Crews must see the open gap of a 15.5 kV switch by looking along its three phases, 272 mm apart, from a window at the end of the row, so the cylinder round each phase has to be seen through, insulate, and guide the gas that blows out the arc. Heights are from the top of the insulating base: the cylinder's ends sit 4 mm deep in that base and in a lid whose underside is at 180 mm, in grooves 91.8 mm inside and 100.2 mm outside, and a piston 91.4 mm across, with an 8 mm land, moves from 114 mm down to 33 mm. The gap to be seen lies between 84 and 140 mm, where the fixed contact's lip begins, and hot gas must escape above that lip; allow 1 bar under the piston, in a tank of SF6, and 600 cylinders a year.

Seeing through three cylinders in a row calls for a clear, tough, insulating wall, so I use polycarbonate. Stock tube of 100 mm outside and 4 mm wall won't do as it comes: its wall can vary by 10%, or 0.4 mm, which is more than the piston's clearance and could jam the switch. So tube of 5 mm wall is bored to 92 mm, +0.2/0, and polished clear inside, and its ends are turned down to 100 mm for the grooves where they are over it. It is drilled, and sawn to 188 mm. That length is the 180 mm between base and lid plus 4 mm in each.

The 92 mm bore leaves the piston 0.3 to 0.4 mm all round. It slides freely, but the gap has an area of 86 to 115 mm², against 170 mm² for the piston's six 6 mm blast ports, so a third or more of the gas can slip past instead of going to the arc. A breaking test with the widest gap must show that the rest still puts the arc out; if it doesn't, the piston needs a split PTFE ring, for which its 8 mm land has room. With 1 bar inside, the hoop stress is 0.1 × 46 / 4 = 1.2 MPa, well below polycarbonate's yield of about 60 MPa.

Two 12 mm vents face each other with their centres 160 mm above the base. They are above the contact's lip, so the blast crosses the arc before it leaves. They are also always above the piston, so they never release the pressure under it. They point to the front and back, which keeps hot gas away from the neighbouring phases and the holes out of the line of sight.

CAD program (build123d, mm):

```python
"""Puffer chamber. z = 0 is its lower end, 4 mm below the top of the base; BASE_Z and CHAMBER_TOP are heights above the switchgear's foot."""

from build123d import *

BASE_Z = (600, 630)
CHAMBER_D, CHAMBER_WALL, CHAMBER_TOP, SPIGOT = 100, 4, 810, 4
CUT = Mode.SUBTRACT
ACROSS = {"x": (Plane.YZ, 1), "y": (Plane.XZ, -1), "z": (Plane.XY, 1)}


def slab(sketch, axis, span, mode=Mode.ADD):
    """A sketch extruded along an axis over a span. It is drawn in (y, z), (x, z) or (x, y)."""
    plane, sign = ACROSS[axis]
    extrude(plane.offset(sign * min(span)) * sketch, abs(span[1] - span[0]), dir=plane.z_dir * sign, mode=mode)


def boss(d, axis, span, centres=((0, 0),), mode=Mode.ADD):
    with BuildSketch() as circles:
        with Locations(*centres):
            Circle(d / 2)
    slab(circles.sketch, axis, span, mode)


def drill(d, axis, span, centres=((0, 0),)):
    boss(d, axis, span, centres, CUT)


def tube(outside, inside, length):
    with BuildPart() as piece:
        boss(outside, "z", (0, length))
        if inside:
            drill(inside, "z", (0, length))
    return piece.part


CHAMBER_VENT = 12

length = CHAMBER_TOP - BASE_Z[1] + 2 * SPIGOT
with BuildPart() as chamber:
    add(tube(CHAMBER_D, CHAMBER_D - 2 * CHAMBER_WALL, length))
    drill(CHAMBER_VENT, "y", (-CHAMBER_D, CHAMBER_D), [(0, length - 24)])  # the arc's hot gas leaves here

result = chamber.part
```
